Datum: the rear flange face, on the roll axis. Dimensions in mm.

- Links a robot's roll joint to its wrist, and carries the wrist's drive.
- Rear: reducer output with pilot 60, eight M5 on a 101 circle and a 6 mm pin 50.5 off the axis.
- Wrist axis: 489 ahead, across the arm. The wrist body is 88 wide and swings ±115 degrees.
- On its left, a reducer with pilot 63 seated 61 off-centre and six M4 on a 71 circle; on its right, a bearing trunnion with pilot 48 seated 67 off-centre and four M4 on a 59 circle.
- A 60 mm servo motor lies across the arm, 160 behind the wrist axis, and drives the reducer by belt. Its plate takes four M4, 86 x 24 apart.
- Two 8 mm leads and a 6 mm air tube pass through.
- A cover closes each side of the fork: six M3, 45.5 above and below the roll axis at 314, 404 and 489 ahead, and two M3 posts level with that axis at 401 and 441.
- On the right, a lead coupler takes two M3, 401 and 421 ahead and 18 up, and a lead clip one, 329 ahead and 36.5 down. Underneath, an M10 air fitting sits 374 ahead.
- A 4 mm gauge key sets the zero of the roll joint, on top of the flange, and of the wrist, under the left cheek.
- Load: 10 kg, 215 beyond the wrist axis and 100 to the side of the tool flange's axis, plus about 4 kg of wrist and tool.
- 100 a year.

The piece must be light, hollow and forked, so I cast it in A356 in a sand mould. Machining it from solid would waste most of the block.

The rear is a round tube, 82 mm outside with a 6 mm wall. At its slim part the load and the arm's own weight give about 90 N m, or 3.5 MPa. With the wrist bent sideways the load also twists it by 23 N m, or 0.5 MPa in shear, so the leads have ample room at little stress. It widens into a fork with a 92 mm gap, 2 mm clear of the wrist on each side.

Each cheek has a milled bay outside, 82 mm high: the left one takes the belt, the right one the leads. A window through the fork's root takes the motor crosswise. The M5 screws enter the 10 mm rear flange from behind. Both wrist seats are bored on one axis, and the open milled edges and the cast ones round the gap are broken 0.3 mm.

The part in CadQuery (millimetres):

```python
"""Forearm. Origin on the roll axis, 131 behind the rear flange face; X toward the wrist, Y to the left, Z up."""

import math
import cadquery as cq

PITCH = {3: 0.5, 4: 0.7}
DOWELS = {6: 12}  # ISO 2338 dowels and diamond pins: diameter, length; each stands half out
LEAD_IN = 0.5
EDGE_BREAK = 0.3  # edges that a hand meets are dressed to this chamfer at the bench, before any coat
WRIST_ZERO_KEY = 4
DRAFT = 1.5
CENTRE = [(0, 0)]


def ring(diameter, count, start=0.0):
    angles = [math.radians(start + 360 * k / count) for k in range(count)]
    return [(diameter / 2 * math.cos(a), diameter / 2 * math.sin(a)) for a in angles]


def corners(dx, dy):
    return [(i * dx / 2, j * dy / 2) for i, j in ((1, 1), (-1, 1), (-1, -1), (1, -1))]


def slope(length):
    return length * math.tan(math.radians(DRAFT))


def tap_drill(d):
    return round(d - PITCH[d] + 0.001, 1)


def drilled(plane, spots, d, top, bottom):
    """Plain round holes between two heights over the plane."""
    return cq.Workplane(plane).workplane(offset=bottom).pushPoints(spots).circle(d / 2).extrude(top - bottom)


def revolved(points, plane, spots):
    """The solids of a (radius, height) profile about the plane's normal, one at each spot."""
    tool = cq.Workplane("XZ").polyline(points).close().revolve(360, (0, 0, 0), (0, 1, 0)).val()
    return cq.Workplane(plane).pushPoints(spots).eachpoint(lambda at: tool.moved(at), useLocalCoordinates=True)


def seat(plane, d, top, bottom):
    """A bore with a lead-in at its mouth."""
    r = d / 2
    return revolved([(0, bottom), (r, bottom), (r, top - LEAD_IN), (r + LEAD_IN, top), (0, top)], plane, CENTRE)


def tapped(plane, spots, d, top, bottom):
    """Blind threads, with the tap drill's run-out and point below them."""
    r, core, floor = d / 2, tap_drill(d) / 2, bottom - 2 * PITCH[d]
    side = [(0, floor - 0.6 * core), (core, floor), (core, bottom), (r, bottom), (r, top), (0, top)]
    return revolved(side, plane, spots)


def section(x, y0, y1, z0, z1, n):
    """The outline across X at x. n: 2 an ellipse, 3 full, 6 nearly square. Both halves lean in from z = 0 by the draft."""
    y, half, edges = (y0 + y1) / 2, (y1 - y0) / 2, []
    for high in (z1, z0):
        lean = 1.4 * slope(abs(high))
        fine = []
        for k in range(401):
            t = k * math.pi / 400
            r = abs(math.sin(t)) ** (2 / n) if 0 < k < 400 else 0
            across = math.copysign(abs(math.cos(t)) ** (2 / n), math.cos(t))
            fine.append(cq.Vector(x, y + (half - lean * r) * across, high * r))
        run = [0]
        for a, b in zip(fine, fine[1:]):
            run.append(run[-1] + (b - a).Length)
        points = [fine[0]]
        for k in range(1, 12):
            s = run[-1] * k / 12
            i = max(j for j in range(400) if run[j] <= s)
            points.append(fine[i] + (fine[i + 1] - fine[i]) * ((s - run[i]) / (run[i + 1] - run[i])))
        points.append(fine[-1])
        ways = [cq.Vector(0, -lean, way * high).normalized() * (run[-1] / 12) for way in (1, -1)]
        edges.append(cq.Edge.makeSpline(points, tangents=ways, parameters=list(range(13)), scale=False))
    return cq.Wire.assembleEdges(edges)


def even(rows, count):
    """Rows at even steps, on curves that pass through the given ones and never overshoot them."""
    steps = [math.hypot(b[0] - a[0], max(abs(v - u) for u, v in zip(a[1:5], b[1:5]))) for a, b in zip(rows, rows[1:])]
    rates = [[(v - u) / h for u, v in zip(a, b)] for a, b, h in zip(rows, rows[1:], steps)]
    slopes = [rates[0], *([2 * p * q / (p + q) if p * q > 0 else 0 for p, q in zip(a, b)] for a, b in zip(rates, rates[1:])), rates[-1]]
    out = []
    for i in range(count):
        s, k = i * sum(steps) / (count - 1), 0
        while k < len(steps) - 1 and s > steps[k]:
            s, k = s - steps[k], k + 1
        t, h = s / steps[k], steps[k]
        out.append([(1 + 2 * t) * (1 - t) ** 2 * a + t * (1 - t) ** 2 * h * p + t * t * (3 - 2 * t) * b + t * t * (t - 1) * h * q
                    for a, b, p, q in zip(rows[k], rows[k + 1], slopes[k], slopes[k + 1])])
    return out


def body(rows, count):
    """A smooth solid along X through rows (x, y0, y1, z0, z1, n); XY is its parting."""
    return cq.Workplane(obj=cq.Solid.makeLoft([section(*row) for row in even(rows, count)]))


FOREARM = 620
J4_X = 88
J4_LENGTH = 43
J4_PILOT = 60
J4_OUTPUT_HOLES = ring(101, 8, 22.5)
J4_DOWEL = (50.5, 0)
FLANGE_X, FLANGE_T, FLANGE_D = J4_X + J4_LENGTH, 10, 120
TUBE_ROWS = [(138, -44, 44, -44, 44, 2), (175, -43, 43, -43, 43, 2), (230, -41, 41, -41, 41, 2), (335, -41, 41, -41, 41, 2), (368, -49, 49, -42, 42, 2.3), (398, -72, 72, -44, 44, 3), (440, -79, 79, -48, 48, 4)]
FORK_BACK, FORK_R, FORK_HALF, FORK_GAP, FORK_ROOT, BAY_Y, BAY_R = 390, 51, 82, 46, 535, 67, 41
FORK_MID, FORK_LONG = (FORK_BACK + FOREARM + FORK_R) / 2, FOREARM + FORK_R - FORK_BACK
J5_BELT_SPAN = 160
J5_MOTOR_X = FOREARM - J5_BELT_SPAN
J5_PLATE_HOLES = corners(86, 24)
FORK_COVER_HOLES = [(x, z) for x in (445, 535, FOREARM) for z in (-45.5, 45.5)]
COVER_POSTS = [(x, 0) for x in (532, 572)]
COUPLER_AT = (542, 30)
COUPLER_HOLES = [(u, -12) for u in (-10, 10)]
CLIP_AT = (J5_MOTOR_X, -36.5)
WAVE_PILOT = 63
WAVE_FLANGE = 79
WAVE_FLANGE_Z = (24, 32)
WAVE_CASE_HOLES = ring(71, 6)
J5_Y = 37
J5_SEAT_Y = J5_Y + WAVE_FLANGE_Z[0]
TRUNNION_PILOT, TRUNNION_HOLES = 48, ring(59, 4, 45)
AIR_PORT_X = 505


def facing_y(side, origin=(0, 0, 0)):
    """The plane through origin that looks to the left (1) or to the right (-1)."""
    return cq.Plane(origin=origin, xDir=(1, 0, 0), normal=(0, side, 0))


LEFT, RIGHT = facing_y(1), facing_y(-1)
FORK_LEFT, FORK_RIGHT = facing_y(1, (FOREARM, 0, 0)), facing_y(-1, (FOREARM, 0, 0))
FLANGE_FACE = cq.Plane(origin=(FLANGE_X, 0, 0), xDir=(0, 1, 0), normal=(-1, 0, 0))
UNDERSIDE = cq.Plane(origin=(0, 0, 0), xDir=(1, 0, 0), normal=(0, 0, -1))

# flange, with the drafted hub behind it
hub_x = FLANGE_X + FLANGE_T + 4
reach = FLANGE_D / 2
draft = (
    cq.Workplane("XZ")
    .workplane(offset=-reach)
    .polyline([(hub_x, 0), (hub_x - slope(reach), reach), (hub_x + 20, reach), (hub_x + 20, -reach), (hub_x - slope(reach), -reach)])
    .close()
    .extrude(2 * reach)
)
hub = cq.Workplane("YZ").workplane(offset=FLANGE_X + FLANGE_T).circle(91 / 2).extrude(8).cut(draft)
flange = cq.Workplane("YZ").workplane(offset=FLANGE_X).circle(FLANGE_D / 2).extrude(FLANGE_T)

# tube and fork, with stock on the fork's sides for the cover faces
fork = (
    cq.Workplane("XZ", origin=(FORK_MID, 0, 0))
    .workplane(offset=-FORK_HALF - 4)
    .slot2D(FORK_LONG, 2 * FORK_R)
    .extrude(2 * (FORK_HALF + 4))
)
grow = slope(60)
gap = (
    cq.Workplane("XY", origin=(FORK_ROOT + 150, 0, 0))
    .placeSketch(
        cq.Sketch().rect(300, 2 * FORK_GAP).vertices().fillet(10),
        cq.Sketch().rect(300 + 2 * grow, 2 * (FORK_GAP + grow)).vertices().fillet(10 + grow).moved(cq.Location((0, 0, 60))),
    )
    .loft(ruled=True)
    .mirror("XY", union=True)
)
forearm = flange.union(hub).union(body(TUBE_ROWS, 20)).union(fork).cut(gap)

# the room inside
rows = [(150, -35, 35, -35, 35, 2), (230, -35, 35, -35, 35, 2), (335, -35, 35, -35, 35, 2), (372, -42, 42, -36, 36, 2.3), (410, -53, 53, -38, 38, 3), (440, -53, 53, -40, 40, 4)]
motor_room = (
    cq.Workplane("XY", origin=(408, -60, -43))
    .box(FORK_ROOT - 8 - 408, BAY_Y - 12 + 60, 86, centered=False)
    .edges("|Y and <X").fillet(30)
    .edges("|Y and >X").fillet(6)
)
# motor window and cable window
windows = cq.Workplane("XY", origin=(J5_MOTOR_X, 0, 0)).box(72, 2 * (BAY_Y + 5), 64).edges("|Y").fillet(8)
rear_bore = cq.Workplane("YZ").workplane(offset=FLANGE_X - 40).circle(52 / 2).extrude(160 - FLANGE_X + 40)
core = body(rows, 16).union(motor_room).union(windows).union(rear_bore)
forearm = forearm.cut(core)

# cover faces, bays and cover threads, on both sides
for side in (LEFT, RIGHT):
    cover_face = (
        cq.Workplane(side)
        .workplane(offset=FORK_HALF)
        .center(FORK_MID, 0)
        .rect(FORK_LONG + 50, 2 * FORK_R + 30)
        .extrude(5)
    )
    bay = (
        cq.Workplane(side)
        .workplane(offset=BAY_Y)
        .center(FORK_MID, 0)
        .slot2D(FORK_LONG - 20, 2 * BAY_R)
        .extrude(FORK_HALF - BAY_Y)
    )
    forearm = (
        forearm.cut(cover_face)
        .cut(bay)
        .cut(tapped(side, FORK_COVER_HOLES, 3, FORK_HALF, FORK_HALF - 8))
        .cut(tapped(side, COVER_POSTS, 3, BAY_Y, BAY_Y - 8))
    )

# J5 seat, motor plate, trunnion, coupler and lead clip
forearm = (
    forearm.cut(drilled(FORK_LEFT, CENTRE, WAVE_FLANGE + 1, BAY_Y, J5_SEAT_Y))
    .cut(seat(FORK_LEFT, WAVE_PILOT, J5_SEAT_Y, FORK_GAP - 1))
    .cut(drilled(FORK_LEFT, WAVE_CASE_HOLES, 4, J5_SEAT_Y, FORK_GAP - 1))
    .cut(drilled(facing_y(1, (J5_MOTOR_X, 0, 0)), J5_PLATE_HOLES, 4, BAY_Y, BAY_Y - 13))
    .cut(seat(FORK_RIGHT, TRUNNION_PILOT, BAY_Y, FORK_GAP - 1))
    .cut(tapped(FORK_RIGHT, TRUNNION_HOLES, 4, BAY_Y, BAY_Y - 12))
    .cut(tapped(facing_y(-1, (COUPLER_AT[0], 0, COUPLER_AT[1])), COUPLER_HOLES, 3, BAY_Y, BAY_Y - 8))
    .cut(drilled(RIGHT, [CLIP_AT], 3, BAY_Y, BAY_Y - 8))
)

# J4 flange; each zero notch is one half of an axis's zero mark
flange_notch = (
    cq.Workplane(FLANGE_FACE)
    .workplane(offset=-3)
    .center(0, -FLANGE_D / 2)
    .slot2D(10, WRIST_ZERO_KEY, 90)
    .extrude(3)
)
forearm = (
    forearm.cut(seat(FLANGE_FACE, J4_PILOT, 0, -7.1))
    .cut(drilled(FLANGE_FACE, J4_OUTPUT_HOLES, 5, 0, -FLANGE_T - 4))
    .cut(drilled(FLANGE_FACE, [J4_DOWEL], 6, 0, -DOWELS[6] / 2 - 1))
    .cut(flange_notch)
)

# air port and wrist zero notch, from below
wrist_notch = (
    cq.Workplane(UNDERSIDE)
    .workplane(offset=FORK_R - 3)
    .center(FOREARM, -FORK_GAP - 4)
    .slot2D(14, WRIST_ZERO_KEY, 90)
    .extrude(3)
)
forearm = forearm.cut(drilled(UNDERSIDE, [(AIR_PORT_X, 0)], 10, FORK_R, FORK_R - 9)).cut(wrist_notch)


def on_gap_rim(edge):
    at = edge.positionAt(0.5)
    on_skin = max(abs(at.z), math.hypot(at.x - FOREARM, at.z)) > FORK_R - 0.1
    return on_skin and at.x > FORK_ROOT - 3 and abs(at.y) < FORK_GAP + 2


# The edges that lie open: the milled ones round the covers' faces and the flange, and the cast ones round the fork's gap.
cover_rims = [edge for face in forearm.faces("<Y or >Y").vals() for edge in face.outerWire().Edges()]
flange_rims = forearm.edges("%CIRCLE").filter(lambda edge: abs(edge.radius() - FLANGE_D / 2) < 0.01).vals()
gap_rims = forearm.edges().filter(on_gap_rim).vals()

result = forearm.newObject([*cover_rims, *flange_rims, *gap_rims]).chamfer(EDGE_BREAK)
```
